- Job: carry an upright stepper, shaft down, on top of an aluminium rail, so that its pulley drives a belt in the rail's channel.
- Datum: motor axis at the height of the rail's top.
- Rail: channel from y = -20 to 20, its upper corners rounded to 1.5; a shoulder on each side out to y = ±40, with a slot for M5 nuts along y = ±30.
- Motor: NEMA 17, 42.3 square; pilot 22 x 2; four M3 threads on a 31 mm square, 4.5 deep; shaft 20 long.
- Belt's middle 9.5 below the rail's top. The pulley's 16 mm hub reaches 0.5 above that top.
- Loads: 50 N belt pull along the rail, 0.28 N m motor torque.
- Indoors; 200 a year.

The plate only has to bridge the channel and hold a standard motor face, so it is a flat laser-cut blank of 5052, tumbled and anodised black.

At 3 mm it is thicker than the motor's 2 mm pilot, and M3 x 6 screws from below get 3 mm of thread without bottoming. The 22.3 mm bore centres the pilot and lets the pulley's hub rise into it.

Two M5 screws, 26 mm apart, hold it to one shoulder. The other edge stops at y = -24 and just rests on the far side of the channel, with 2.5 mm of flat contact past the rounded corner. The belt pulls 30 mm from the screws: 50 N x 30 mm plus 280 N mm of torque, over 26 mm, gives 68 N on each. With 25 N of direct pull that makes about 73 N, which clamping friction holds.

The model, in build123d:

```python
"""Motor plate. NEMA 17 face; screwed to the shoulder on the +y side, it rests on the lip of the one on the -y side."""

from build123d import *

M3_CLEAR = 3.4
M5_CLEAR = 5.5
RAIL_W = 80
CELL = 20
TOP_SLOT_Y = (RAIL_W - CELL) / 2
MOTOR_SQUARE = 31
MOUNT_T, MOUNT_L, MOUNT_NEAR, MOUNT_R, MOUNT_SCREW_X, MOUNT_BORE = 3, 45, -24, 3, 13, 22.3

with BuildPart() as plate:
    with BuildSketch():
        with Locations((0, (MOUNT_NEAR + RAIL_W / 2) / 2)):
            RectangleRounded(MOUNT_L, RAIL_W / 2 - MOUNT_NEAR, MOUNT_R)
        Circle(MOUNT_BORE / 2, mode=Mode.SUBTRACT)
        with GridLocations(MOTOR_SQUARE, MOTOR_SQUARE, 2, 2):
            Circle(M3_CLEAR / 2, mode=Mode.SUBTRACT)
        with Locations((-MOUNT_SCREW_X, TOP_SLOT_Y), (MOUNT_SCREW_X, TOP_SLOT_Y)):
            Circle(M5_CLEAR / 2, mode=Mode.SUBTRACT)
    extrude(amount=MOUNT_T)

result = plate.part
```
